- Job: guides a rubber track round the tail of a washing robot.
- Datum: the fixed axle's shoulder, z outward. The axle is 43 mm above the floor; belt and cleat are 8 mm thick together.
- Axle: 12 mm from z 0, with a 16 mm seal land from z −9.5 to 0. A cap holds the inner bearing ring from z 30.7; it has a 16 mm land 8 mm long, then a rim 27 mm across.
- Bearings: two 6001 (12 x 28 x 8), at z 0 to 8 and 22.5 to 30.5. Seals: two 16 x 28 x 7.
- Track: 66 mm wide, middle at z 18.5, with lugs 14 mm wide and 6.5 mm high inside. Side plate at z −17.5.
- Load: 706 N from the belt plus 120 N of weight, at 130 rpm.
- Grit, water jets; 300 a year.

Axle height less belt and cleat leaves a 35 mm radius, so the wheel is 70 mm across. Acetal turned from rod resists wash water and needs no coating.

A groove 16 mm wide and 7 mm deep lets the lugs pass with 1 mm at each side and 0.5 mm below. It guides the track too. The wheel is 52 mm wide, centred on the belt, and stops 10 mm from the side plate.

One bore size, 27.92 mm, takes bearings and seals. It is 0.08 mm under the bearing, because plastic gives more than metal. A 19 mm neck between the seats holds the outer rings apart.

The belt's middle lies nearer the outer bearing, which takes 64 % of 826 N, or 530 N. On 28 x 8 mm of seat that is 2.4 MPa. The outer face has a 4 mm dish.

The model, in build123d:

```python
"""Rear wheel. Here z runs outward from its inner face, which lies 7.5 mm inboard of the axle's shoulder, the brief's z 0."""

from math import radians, sin, tan
from build123d import *

B6001 = (12, 28, 8)
SOFT_PRESS = 0.08
WHEEL_D = 70
WHEEL_W = 52
LUG_H = 6.5
GROOVE_W = 16
WHEEL_BEARINGS = (7.5, 30)


def outline(points, plane=Plane.XY):
    """A face through corners (a, b); (a, b, r) rounds the corner, (a, b, -c) chamfers it."""
    stops = []
    for k, corner in enumerate(points):
        here, size = Vector(corner[:2]), corner[2] if len(corner) > 2 else 0
        back, on = ((Vector(p[:2]) - here).normalized() for p in (points[k - 1], points[(k + 1) % len(points)]))
        half = radians(back.get_angle(on)) / 2
        leg = size / tan(half) if size > 0 else -size
        crown = here + (back + on).normalized() * (size / sin(half) - size) if size > 0 else None
        stops.append((here + back * leg, crown, here + on * leg))
    edges = []
    for (start, crown, end), following in zip(stops, stops[1:] + stops[:1]):
        if crown is not None:
            edges.append(Edge.make_three_point_arc(start, crown, end))
        elif (end - start).length > 1e-6:
            edges.append(Edge.make_line(start, end))
        if (following[0] - end).length > 1e-6:
            edges.append(Edge.make_line(end, following[0]))
    return plane * Face(Wire(edges))


def turned(*steps, place=None, mode=Mode.ADD):
    """Revolves corners (diameter, z) or (diameter, z, chamfer) about the z of place."""
    place = place or Location()
    section = outline([(s[0] / 2, s[1], -s[2] if len(s) > 2 else 0) for s in steps], Plane.XZ)
    revolve(place * section, Axis.Z.located(place), mode=mode)


d = WHEEL_D
recess = 56

seat, inner, outer = B6001[1] - SOFT_PRESS, WHEEL_BEARINGS[0] + B6001[2], WHEEL_BEARINGS[1]
a, b, root = (WHEEL_W - GROOVE_W) / 2, (WHEEL_W + GROOVE_W) / 2, d - 2 * LUG_H - 1
face = [(recess, WHEEL_W, 1), (recess, WHEEL_W - 4), (seat, WHEEL_W - 4, 0.5)] if recess else [(seat, WHEEL_W, 0.5)]
with BuildPart() as p:
    turned((seat, 0, 0.5), (d, 0, 1), (d, a), (root, a), (root, b), (d, b), (d, WHEEL_W, 1), *face,
           (seat, outer), (19, outer), (19, inner), (seat, inner))

result = p.part
```
